A carrying handle is screwed to the rounded shoulder of a boat's deck, which is only 3 mm thick. This part sits under the deck and takes the handle's load to a stiff strip along the boat's edge.

Datum: midway between the handle's feet on the deck's outer face; Y outboard along the deck, Z square to it.
- Two M6 screws, 117 mm apart along the boat, pass through the deck and this part to nuts with 18 mm washers.
- The deck here slopes down outboard by about 35° and curves.
- The strip's flat, level top has its inner edge about 60 mm outboard and 34 mm below the datum.
- The handle is pulled up with 300 N.
- Bonded to deck and strip before the deck goes on.
- Damp salt air; 40 a year of this position.

The part must meet a curved deck on one side and a level strip on the other, at 35° to each other. Printing it in nylon powder gives both faces without tooling, and nylon is tough enough for knocks.

Under each handle foot runs a rib 22 mm wide, about 12 mm thick at the screw, with a 6.6 mm hole. It reaches 42 mm inboard to spread the pull over the deck, and deepens outboard into a heel on the strip. With 150 N a foot, the moment where the rib starts to deepen, 18 mm from the screw, is 2.7 N m. Over 22 × 12² / 6 = 528 mm³ that is about 5 MPa. The screw's hole is the weaker place: it leaves 15.4 mm of the width, or 370 mm³. If the deck holds the rib only at its inboard end, and the strip holds it 60 mm outboard, the moment at the hole is 150 × 42 × 60 / 102 = 3.7 N m. That is 10 MPa, against some 45 MPa at which printed nylon 12 breaks.

A rail joins the two heels along the boat's edge. It makes one piece that is easy to place, and gives a bond 139 mm long on the strip.

CAD program (build123d, mm):

```python
"""Port fore knee. A rib under each foot of a handle, bonded to the deck, and a rail between them, bonded to the gunwale.

Origin and Z are those of the brief's datum, but here X runs aft and Y inboard, so the heels lie at -Y."""

import functools
import math
from build123d import *

LENGTH, HALF_BEAM, QUARTER, ENTRY, CORNER = 1600, 381, 374, 1150, 16
SHEER, DECK_TOP, SEAM = 260, 360, 0.18  # half of SEAM is left for adhesive between this part and the strip
WALL = 3
STATIONS = [0, 4, 16, 45, 110, 192, 290, 420, 590, 750, 900, 1100, 1300, 1460]
DECK_LINES = [(260, 0, 1600, 0, 0, 5), (300, 47, 1580, 7, 9, 42), (330, 298, 1548, 33, 36, 176), (350, 425, 1516, 70, 73, 159), (360, 530, 1488, 98, 100, 115), (360, 590, 1464, 112, 114, 95)]
HULL_LINES = [(260, 0, 1600, 381, 374), (190, 22, 1594, 368, 366), (115, 70, 1588, 362, 362), (75, 130, 1584, 320, 345), (12, 260, 1580, 220, 300), (0, 400, 1578, 155, 250)]
HATCH_X, HATCH_L, HATCH_W, HATCH_R, GUTTER, RECESS_D = 1035, 680, 436, 14, 11, 16
DRAIN_R, DRAINS = 7, [((693, 205), 68, 15), ((1372, 205), 48, 12)]  # start, swing from aft, fall
HANDLES_X = [725, 1348]
HANDLE_IN = 49
HANDLE_PITCH = 117
KNEE_W, KNEE_T, KNEE_IN, KNEE_HEEL = 22, 12, 42, (62, -37)  # knees take each handle's load down to the gunwale
EYE_X = 82
EYE_D = 48
MOTOR_PLUG_X = 1565
CABLE_Y = 193
MOTOR_FLANGE = 36
SIDE_STRIP = SHEER + 6.9
LIP_Z = DECK_TOP - RECESS_D
TOP = (Align.CENTER, Align.CENTER, Align.MAX)
SIDES = (-1, 1)


def tan(angle):
    return math.tan(math.radians(angle))


def toward(angle):
    return Vector(math.cos(math.radians(angle)), math.sin(math.radians(angle)), 0)


def holes(points, d, z0, z1):
    """Round holes along Z in the piece that is being built."""
    for x, y in points:
        add(Solid.make_cylinder(d / 2, z1 - z0, Plane((x, y, z0))), mode=Mode.SUBTRACT)


def half_breadth(x):
    return HALF_BEAM * (1 - max(0, 1 - (x + 5) / ENTRY) ** 3.2) - (HALF_BEAM - QUARTER) * (max(0, x - 1100) / 500) ** 2


def round_the_boat(side, z, stern, quarter):
    """A level line: one side, closed by the transom and mirrored."""
    r = CORNER
    side = side + [(stern - 3 * r, quarter + 0.6), (stern - 1.5 * r, quarter), (stern - 0.38 * r, quarter - 0.38 * r), (stern, quarter - 1.5 * r), (stern, quarter - 3 * r), (stern, quarter / 2), (stern, 0)]
    return [Vector(x, y, z) for x, y in side[::-1]] + [Vector(x, -y, z) for x, y in side[1:-1]]


def deck_line(z, stem, stern, set_in, quarter_in, nose):
    side = []
    for station in STATIONS:
        x = stem + station / LENGTH * (stern - stem)
        side.append((x, (half_breadth(x) - set_in - (quarter_in - set_in) * (station / LENGTH) ** 4) * math.sqrt(1 - max(0, 1 - (x - stem) / nose) ** 2)))
    return round_the_boat(side, z, stern, half_breadth(stern) - quarter_in)


def hull_line(z, stem, stern, beam, quarter):
    side = []
    for station in STATIONS:
        aft = max(0, 2 * station / LENGTH - 1) ** 2
        wide = half_breadth(station) * math.sqrt(1 - max(0, 1 - station / DECK_LINES[0][5]) ** 2)
        side.append((stem + station / LENGTH * (stern - stem), wide * ((1 - aft) * beam / HALF_BEAM + aft * quarter / QUARTER)))
    return round_the_boat(side, z, stern, quarter)


@functools.cache
def skin(which, inset=0):
    """Hull or deck, faired through its control lines and run on past the sheer; inset gives the room inside a wall."""
    lines, way = ([deck_line(*row) for row in DECK_LINES], 1) if which == "deck" else ([hull_line(*row) for row in HULL_LINES], -1)
    count, steps, wires = 14, [0], []

    def level(v):
        return [sum((p * (math.comb(5, k) * v ** k * (1 - v) ** (5 - k)) for k, p in enumerate(column)), Vector()) for column in zip(*lines)]

    for a, b in zip(lines[0], lines[0][1:] + lines[0][:1]):
        steps.append(steps[-1] + (b - a).length / LENGTH)
    for k in range(-1, count + 1):
        v = max(k / count, -0.04)
        row, ahead, moved = level(v), level(v + 0.001), []
        for i, p in enumerate(row):
            back, on, up = p - row[i - 1], row[(i + 1) % len(row)] - p, (ahead[i] - p).normalized()
            q = p + up.cross(back / back.length ** 2 + on / on.length ** 2).normalized() * way * inset
            if k in (-1, count) and abs(up.Z) > 0.01:  # the end lines stay level
                q += up * ((p.Z - (way * inset if k > 0 else 0) - q.Z) / up.Z)
            elif k == count:
                q = p + Vector(0, 0, -way * inset)
            moved.append(q)
        wires.append(Wire([Edge.make_spline(moved, periodic=True, parameters=steps)]))
    return Solid.make_loft(wires)


@functools.cache
def on_deck(x, y):
    """The point of the deck above x, y and its normal."""
    return max(skin("deck").find_intersection_points(Axis((x, y, 0), (0, 0, 1))), key=lambda hit: hit[0].Z)


def across_deck(a, b, lift=0):
    """The place midway between two points of the deck, X from one to the other."""
    (p, m), (q, n) = on_deck(*a), on_deck(*b)
    along = (q - p).normalized()
    return Plane((p + q) / 2, along, m + n - along * (m + n).dot(along)).offset(lift).location


def deck_pad(x, y, lift):
    return across_deck((x - 1, y), (x + 1, y), lift)


HANDLES = [across_deck(*[(x + dx, side * (half_breadth(x + dx) - HANDLE_IN)) for dx in (-HANDLE_PITCH / 2, HANDLE_PITCH / 2)], 1.2) for side in SIDES for x in HANDLES_X]
HANDLE_FEET = [place * Pos(s * HANDLE_PITCH / 2, 0, 0) for place in HANDLES for s in SIDES]
EYE = deck_pad(EYE_X, 0, 1)
MOTOR_SEATS = [deck_pad(MOTOR_PLUG_X, side * CABLE_Y, 0.6) for side in SIDES]


@functools.cache
def deck_body(inset=0):
    grow = GUTTER + inset * tan(41)
    with BuildPart() as recess:
        with BuildSketch(Plane((HATCH_X, 0, LIP_Z - inset))):
            RectangleRounded(HATCH_L + 2 * grow, HATCH_W + 2 * grow, HATCH_R + grow)
        extrude(amount=2 * RECESS_D, taper=-8)
        fillet(recess.edges().group_by(Axis.Z)[0], 6 + inset)
    with BuildPart() as body:
        add(skin("deck", inset))
        for place, r in [(foot, 17) for foot in HANDLE_FEET] + [(seat, MOTOR_FLANGE / 2 + 2) for seat in MOTOR_SEATS] + [(EYE, EYE_D / 2 + 1)]:  # flat seats
            with Locations(place * Pos(0, 0, -inset)):
                Cone(r - inset * tan(10) + 12 / tan(20), r - inset * tan(10), 12, rotation=(0, 0, 90), align=TOP)
        add(recess.part, mode=Mode.SUBTRACT)
        fillet([e for e in body.edges(Select.NEW) if (e @ 0.5).Z > DECK_TOP - inset - 2], 10 - inset)
        for (x, y), swing, fall in DRAINS:
            for side in SIDES:
                way = toward(side * swing)
                with BuildSketch(Plane((x, side * y, LIP_Z + 9), Vector(0, 0, 1).cross(way), way - Vector(0, 0, tan(fall)))) as groove:
                    tip = 8 - (8 + inset) / math.sin(math.radians(25))
                    Polygon((0, tip), (60 * tan(25), tip + 60), (-60 * tan(25), tip + 60), align=None)
                    fillet(groove.vertices().sort_by(Axis.Y)[0], 8 + inset)
                extrude(amount=240, mode=Mode.SUBTRACT)
                fillet(body.edges(Select.NEW), DRAIN_R - inset)
    return body.part


k = 0

place, under, (y, z) = HANDLES[k], -WALL - KNEE_T, KNEE_HEEL
out = SIDES[place.position.Y > 0]
heel = [(y, z), (y, 2 * z), (2 * y, 2 * z), (2 * y, WALL)]
with BuildPart() as knee:
    with BuildSketch(*[Plane.YZ.offset(s * HANDLE_PITCH / 2) for s in SIDES]):
        Polygon(*[(out * u, v) for u, v in [(-KNEE_IN, WALL), (-KNEE_IN, under), (KNEE_W - 4, under)] + heel][::out], align=None)
    extrude(amount=KNEE_W / 2, both=True)
    with BuildSketch(Plane.YZ):
        Polygon(*[(out * u, v) for u, v in [(y - 2, WALL)] + heel][::out], align=None)
    extrude(amount=HANDLE_PITCH / 2, both=True)
    split(bisect_by=Plane(place.inverse() * Pos(0, 0, SIDE_STRIP + SEAM / 2)))
    add(place.inverse() * deck_body(WALL), mode=Mode.INTERSECT)
    holes([(s * HANDLE_PITCH / 2, 0) for s in SIDES], 6.6, under, 0)

result = knee.part
```
